Wires cross a robot joint through its middle, and this part keeps them off the motor shaft that spins round them at 3,030 rev/min. It also tells the encoder how far the joint's output has turned. From the joint's output face, the output flange has a 20 mm bore from z = -3 to z = 1.25, and the part must turn with it. The hollow motor shaft around it is bored 21 mm. At z = 100–104 a ball bearing of 20 mm bore supports the far end, and an encoder ring, also bored 20 mm, starts at z = 105 and seats on an end face at z = 110.5. The wires need at least 14 mm of clear width. A flanged plastic bush for a 16 mm hole, itself bored 14.5 mm, is glued into the part's mouth at the output end, so that the twisting wires don't chafe on the edge. Loads are slight. There is grease nearby. Yearly need: 60.

An encoder reads this part, so it must run true and not slip. I turn it from drawn 6061 tube, and cut the press seat and the bearing journal in one chucking against the tailstock.

The seat is 20.03 mm and presses into the flange's 20 mm bore. A collar, 23 mm across and 1.5 mm thick, stops it at z = -3, which fixes the height of the far end. From there on the tube is 19.99 mm, so bearing and encoder ring slide on, and 0.5 mm remains to the spinning shaft all round.

A 16 mm bore takes the bush, whose 14.5 mm give the wires 0.5 mm more than they need, and leaves a 2 mm wall, stiff enough to turn. The tube is 115 mm long and ends square at z = 110.5 as the encoder ring's seat.

The model, in CadQuery:

```python
"""Large cable tube."""

import cadquery as cq

TIGHT = 0.01
FLOOR, TUBE_D, TUBE_BORE = -3, 20, 16
SPLINE = (6, 16)
SEAL_W = 4
PLATE = 95
ORING_SEAT = 0.75
COLLAR, PRESS = 1.5, 0.03  # cable tube
HEAD_H, HEAD_NOSE, HEAD_GAP = 6, 3.3, 0.7  # encoder read head


def nose_seal_z():
    """The floor of the front shaft seal's seat in the output flange."""
    return SPLINE[0] - ORING_SEAT - SEAL_W


def disc_z(level):
    """The underside of the motor's encoder disc (0) or of the output's (1)."""
    return PLATE + level * HEAD_H + HEAD_NOSE + HEAD_GAP


def tube_end():
    return disc_z(1) + 5.5


def cable_tube_profile():
    """Pressed into the output flange up to its collar; its far end runs in a ball bearing right under the encoder ring, which seats on its end face."""
    low, collar, seat, d = FLOOR - COLLAR, TUBE_D + 2 * COLLAR, TUBE_D + PRESS, TUBE_D - TIGHT
    end, chamfer = tube_end(), 0.3
    return [
        (TUBE_BORE / 2, low),
        (collar / 2, low),
        (collar / 2, FLOOR),
        (seat / 2, FLOOR),
        (seat / 2, nose_seal_z()),
        (d / 2, nose_seal_z() + 1),
        (d / 2, end - chamfer),
        (d / 2 - chamfer, end),
        (TUBE_BORE / 2, end),
    ]


profile = cable_tube_profile()

result = cq.Workplane("XZ").polyline(profile).close().revolve(360, (0, 0, 0), (0, 1, 0))
```
